Each shank of a cultivator hangs in a tower, a channel whose two cheeks fork over a 100 mm square cross tube from behind. Your piece closes the tower against the rear face of that tube. There are 43 on a machine, so 6,450 a year.

Measure from the tower's centre line and the tube's mid-height. The cheeks' inner faces are 38 mm to each side, and your piece is joined to them for good. One M12 U-bolt comes round the tube from the front, with legs 57 mm above and below mid-height, and its nuts tighten on your piece. The shank, 20 mm thick, swings on the centre line, and its nose bears on the tube's underside, so the U-bolt must pass beside it.

The soil pulls the shank rearward with up to 1.2 kN. The cheeks take the tipping moment.

With 6,450 a year, this should be the simplest thing that works: a flat rectangle with two holes, cut by laser from 8 mm S355 and welded between the cheeks.

It is 76 mm wide, to fill the gap between them, and 144 mm high, which leaves 15 mm from each hole's centre to the edge and so a full seat for an M12 nut.

The holes are 13 mm, 57 mm above and below the middle, and 25 mm to one side. On the centre line the lower leg would run into the shank's nose. At 25 mm the 12 mm leg clears the side of the shank by 9 mm, and the hole still keeps 6.5 mm of metal to the cheek.

The rearward pull acts on the centre line, 25 mm beside the legs, so the strap also pries on its edge, 13 mm beyond them. That makes 1.2 × 38 / 13 = 3.5 kN on the U-bolt, or 1.75 kN on each leg, which still hardly loads the plate. The thickness is there for tightening the nuts. The tube's flat face backs the strap except near its ends, and the welds to the cheeks hold its sides. Beside the two nuts the weld goes on the front face, above and below the tube: a nut's corners turn within 2.6 mm of the cheek, and a fillet on the rear face would lift it off its seat.

The part in OpenSCAD (millimetres):

```openscad
// Shank strap.

$fn = 96;

RANK = [100, 100, 5];
HALF = RANK[0] / 2;
CHANNEL = 76;
STRAP = 72;
STRAP_THICK = 8;
STRAP_BOLT = -25;  // the U-bolt stands to one side of the shank

holes = [for (side = [1, -1]) [STRAP_BOLT, side * (HALF + 7)]];

rotate([90, 0, 0])
    linear_extrude(height = STRAP_THICK, center = true)
        difference() {
            square([CHANNEL, 2 * STRAP], center = true);
            for (p = holes)
                translate(p)
                    circle(d = 13);
        }
```
